Behind a robot's base stands a cable housing 217 mm long, 304 mm wide and 416 mm high, and this part closes its left or its right side; 3,000 are needed a year. Positions are from the middle of the side, and all joints lie on a line 14 mm in from its outer face. Lid and floor each take M5 screws 78 mm to either side of the middle. The rear panel takes M5 screws 60 and 180 mm above and below it, and is removed for wiring. At the front the side is held to the base by M6 screws at mid-height and 130 mm above and below, driven from the rear while the panel is off. The side bears only the weight of the panels and the pull on their plugs, in coolant mist.

Every neighbour screws on at an edge, so the side becomes a tray: one 2.5 mm sheet with four lips bent up 24 mm. The lips give each panel a flat seat, stiffen the sheet and need no welding.

- The top, bottom and rear lips have eight 7 mm holes for pressed-in M5 nuts, because 2.5 mm of sheet is too thin for a durable thread.
- The front lip has three 7 mm clearance holes for the M6 screws.
- The rear lip stands in the way of those screws, so it has three 10 mm holes at the same heights for a straight driver.

The nut holes are drilled after bending, which keeps bending errors out of their positions. The lips stop short of the corners so that they can fold, and the small gaps are closed with sealer. The hole pattern is the same above and below the middle, so one part serves both sides. Mild steel with powder coating suits the mist.

CAD program (OpenSCAD, mm):

```openscad
// Housing side.

$fn = 96;
eps = 0.01;

SHEET = 2.5;
LIP = 24;
PRESS_NUT_HOLE = 7;
DRIVER_HOLE = 10;
HOUSING_LENGTH = 217;
HOUSING_WIDTH = 304;
HOUSING_Z = [32, 448];
HOUSING_MID = (HOUSING_Z[0] + HOUSING_Z[1]) / 2;
HOUSING_HEIGHT = HOUSING_Z[1] - HOUSING_Z[0];
HOUSING_SCREWS = [110, 240, 370];     // heights
LID_SCREWS = [-78, 78];
PANEL_SCREWS = [-180, -60, 60, 180];
LIP_HOLE = HOUSING_WIDTH / 2 - 138;   // the screws sit 138 from the housing's middle

// Holes through the lip at the end way * X, at the given y
module end_holes(way, ys, d)
    for (y = ys)
        translate([way * HOUSING_LENGTH / 2, y, LIP_HOLE])
            rotate([0, -way * 90, 0])
                translate([0, 0, -eps])
                    cylinder(d = d, h = SHEET + 2 * eps);

// Holes through the lip at the edge way * Y, at the given x
module edge_holes(way, xs, d)
    for (x = xs)
        translate([x, way * HOUSING_HEIGHT / 2, LIP_HOLE])
            rotate([way * 90, 0, 0])
                translate([0, 0, -eps])
                    cylinder(d = d, h = SHEET + 2 * eps);

function arc(centre, r, from, to, steps = $fn / 4) =
    [for (i = [0 : steps])
        let (a = from + (to - from) * i / steps)
        centre + r * [cos(a), sin(a)]];

// A flange bent up by a right angle; reach: from the origin to its outer face;
// inside: the bend's radius in thicknesses. Its foot laps into the floor.
module fold_up(angle, reach, length, height, thick, inside = 1) {
    heel = (inside + 1) * thick;
    rotate([0, 0, angle])
        translate([reach, 0, 0])
            rotate([90, 0, 0])
                linear_extrude(length, center = true)
                    polygon(concat(
                        [[-heel - thick, 0]],
                        arc([-heel, heel], heel, -90, 0),
                        [[0, height], [-thick, height]],
                        arc([-heel, heel], heel - thick, 0, -90),
                        [[-heel - thick, thick]]
                    ));
}

module side(length, height) {
    translate([2 * SHEET - length / 2, 2 * SHEET - height / 2, 0])
        cube([length - 4 * SHEET, height - 4 * SHEET, SHEET]);
    for (turn = [0, 180]) {
        fold_up(turn, length / 2, height - 4 * SHEET, LIP, SHEET);
        fold_up(turn + 90, height / 2, length - 4 * SHEET, LIP, SHEET);
    }
}

difference() {
    side(HOUSING_LENGTH, HOUSING_HEIGHT);

    // lid and floor screws
    for (way = [1, -1])
        edge_holes(way, LID_SCREWS, PRESS_NUT_HOLE);

    // panel screws
    end_holes(-1, PANEL_SCREWS, PRESS_NUT_HOLE);

    // A straight driver reaches the neck screws through the rear lip
    neck_screws = [for (z = HOUSING_SCREWS) z - HOUSING_MID];
    end_holes(1, neck_screws, PRESS_NUT_HOLE);
    end_holes(-1, neck_screws, DRIVER_HOLE);
}
```
